The shin of our small humanoid is a U-shaped fork, open at the front, with a lead running down inside it. It needs a front that covers the lead and ties the fork's two legs together. Measure from the knee axis.

The fork's legs are 35 apart inside and 18.5 wide, centred on the axis. They have 2.2 mm holes on both sides at 3 forward and 14.5 down, 3 forward and 36.5 down, and 5.5 back and 36.5 down, and a 3 mm hole for a cable tie at 4 back, 30 down. The bends to the fork's base begin 39.5 down. Round horns, 18.5 across, are screwed to the inside of both legs and turn with them. The knee servo between them is 31 thick, with a rib 13 wide standing 1 proud of its drive side; as the knee folds by 120° its tail swings back and down. Expect knocks against table edges. One design should serve both legs, 2,000 a year.

Only the strip between the horns and the fork's own bends is free, so the guard runs from 11.5 to 39.3 below the axis. That leaves 2.2 mm to the horns and 0.2 to the bends.

It is a shallow U of 1.5 mm 5052-H32, laser-cut and folded, 34.7 wide to slip into 35. Its front is flush with the fork's front edges. The two flanges lie flat against the fork's legs and take three screws each, so the front ties the legs into a channel, open to the back. The sheet is too thin to tap, so miniature clinch nuts sit on the flanges' inner faces. The two front nut holes in each flange end 1.45 mm from the bend, less than the sheet's thickness, and folding would pull them out of round if they were cut to size. So these four holes in each guard are cut at 3 mm and drilled out to 3.6 after folding, before the nuts are pressed in.

The flanges' rear edge slopes from 8.5 back at the bottom to 0.5 at the top. A square upper corner would be met by the servo's rib with the knee fully folded. Two openings pierce the front and together make an X, with a 3.6 mm bar between them, and holes in both flanges match the tie's. Being symmetrical, it fits either leg.

The part in OpenSCAD (millimetres):

```openscad
// Shin guard. The origin is on the knee axis, which runs along z; x points back and y up.

$fn = 96;

T = 1.5;
FOLD_PLAY = 0.3;  // two bends stray by this much, so a U is this much wider than what goes into it; its screws draw it home
SMALL_NUT_HOLE = 3.6;
HORN_FACE = 17.5;
HORN_D = 18.5;
FORK_W = HORN_D;
GUARD_TOP = 11.5;
GUARD_BOTTOM = 39.3;
GUARD_HOLES = [[-3, -14.5], [-3, -36.5], [5.5, -36.5]];
GUARD_SIDE = HORN_FACE - FOLD_PLAY / 2;
X_MOTIF = [[6.5, 1.8], [6.5, 3.4], [12.7, 8.2], [8.5, 8.2], [3, 4.2]];
TIE_HOLE = 3;
SHIN_TIE = [4, -30];

front = -FORK_W / 2;
half = GUARD_SIDE - 2 * T;
back = 8.5;
eps = 0.01;

function unit(v) = v / norm(v);

// Centre of the circle of radius r that touches both sides of corner p, between its neighbours a and b.
function fillet_centre(a, p, b, r) =
    let (u = unit(a - p), v = unit(b - p))
    p + r * (u + v) / abs(cross(u, v));

module holes(diameter, points) {
    for (p = points) translate(p) circle(d = diameter);
}

module x_motif() {
    r = 0.3;
    mirrored = [for (i = [len(X_MOTIF) - 1 : -1 : 0]) [-X_MOTIF[i][0], X_MOTIF[i][1]]];
    for (side = [0, 1])
        mirror([0, side])
            offset(r = -r) offset(delta = r)      // inner corners
                offset(r = r) offset(delta = -r)  // outer corners
                    polygon(concat(X_MOTIF, mirrored));
}

// One skin of the folded sheet, seen along y: bends of radius r, open toward the back.
module u_skin(r, end) {
    hull() {
        for (side = [-1, 1])
            translate([front + 2 * T, side * half]) circle(r);
        translate([front + 2 * T, -half - r])
            square([end - front - 2 * T, 2 * (half + r)]);
    }
}

module channel() {
    rotate([90, 0, 0])
        translate([0, 0, GUARD_TOP - 1])
            linear_extrude(GUARD_BOTTOM - GUARD_TOP + 2)
                difference() {
                    u_skin(2 * T, back + 1);
                    u_skin(T, back + 2);
                }
}

module side_outline() {
    corners = [
        [front, -GUARD_BOTTOM],
        [back, -GUARD_BOTTOM],
        [back, -30],
        [0.5, -GUARD_TOP],
        [front, -GUARD_TOP]
    ];
    radii = [0, 1, 3, 2, 0];
    hull() {
        translate([front - 1, -GUARD_BOTTOM])
            square([2, GUARD_BOTTOM - GUARD_TOP]);
        for (i = [1 : 3])
            translate(fillet_centre(corners[i - 1], corners[i], corners[i + 1], radii[i]))
                circle(radii[i]);
    }
}

difference() {
    intersection() {
        channel();
        linear_extrude(2 * GUARD_SIDE + 2, center = true)
            difference() {
                side_outline();
                holes(SMALL_NUT_HOLE, GUARD_HOLES);  // the front two are cut at 3 and drilled out to this size after folding
                holes(TIE_HOLE, [SHIN_TIE]);
            }
    }
    translate([front - eps, -(GUARD_TOP + GUARD_BOTTOM) / 2, 0])
        rotate([0, 90, 0])
            linear_extrude(T + 2 * eps) x_motif();
}
```
